A floor robot follows walls with an infrared line-laser sensor in its right flank. Please design the window that covers this sensor. It must pass the infrared light, hide the sensor from view and keep dust and splashes off it.

Take the flat upright seat behind the sensor as datum. The seat is 30 mm wide and reaches 31 mm above two supporting ribs. The ribs are 1.6 mm thick, 20 mm apart, and reach 8 mm out from the seat; the window stands on them. The sensor is 22 mm wide and 23 mm high, sits centrally on the seat and reaches 9 mm out. Its lead leaves through a notch in the seat's upper edge, 7 mm wide and 12 mm deep. A moving bumper passes outside, so nothing may stand more than 13 mm out.

There is no load beyond handling. We need 300,000 a year.

The sensor needs a cover on its front and all four sides, so the window is a cap rather than a flat pane. I mould it in dark polycarbonate that lets infrared through.

The cap is 30 × 31 mm at its open rim and 12 mm deep, 1 mm inside the bumper's limit. Walls and face are all 1.6 mm, so the face cools evenly. That leaves 1.4 mm in front of the sensor and about 2 mm beside it.

The rim lies flat on the seat and gives a 1.6 mm wide band for glue all round, except across the lead's notch; no screw or hook stands in the sensor's view. Left empty, the notch would open the cap behind its upper rim, 7 mm wide and 2.4 mm high between sensor and rim, and let dust and splashes in. So once the window is glued on, the whole notch, 7 × 12 mm, is filled round the lead from above with neutral-cure silicone. It is an alkoxy grade, for oxime ones can craze polycarbonate, and the lead lies still until it has set. The sides narrow by 1 degree toward the face, so the mould opens along the line of sight and needs no slide. The outer edge has a 0.8 mm chamfer, and the inner corners of the face an 0.8 mm radius.

The model, in CadQuery:

```python
"""Side window, in millimetres. x forward, y left, z up; the origin is on the floor under the robot's middle.
The seat is the plane y = -146, from x = 26 to 56; the ribs end at z = 37, and the window's face looks toward -y.
The rim is glued to the seat; then the lead's notch behind it is filled with silicone."""

import cadquery as cq

THIN = 1.6
THIN_COVE = THIN / 2
SIDE_EYE = (26, 56, 37, 68)  # x and z of the dark side window
SIDE_EYE_Y = (-158, -146)


def rect(x0, x1, y0, y1, r, grow=0):
    """A centred rectangle with its corners rounded by r."""
    return cq.Sketch().rect(x1 - x0 + 2 * grow, y1 - y0 + 2 * grow).vertices().fillet(r)


def make_side_window():
    x0, x1, z0, z1 = SIDE_EYE
    depth = SIDE_EYE_Y[1] - SIDE_EYE_Y[0]
    # sketches of x and z, drawn out to the right (w = -y)
    across = cq.Workplane("XZ", origin=((x0 + x1) / 2, SIDE_EYE_Y[1], (z0 + z1) / 2))

    window = (
        across.placeSketch(rect(*SIDE_EYE, 2.5))
        .extrude(depth, taper=1)
        .faces("<Y")
        .edges()
        .chamfer(0.8)
    )
    pocket = (
        across.placeSketch(rect(*SIDE_EYE, 1.1, grow=-THIN))
        .extrude(depth - THIN, taper=1)
        .faces("<Y")
        .edges()
        .fillet(THIN_COVE)
    )
    return window.cut(pocket)


result = make_side_window()
```
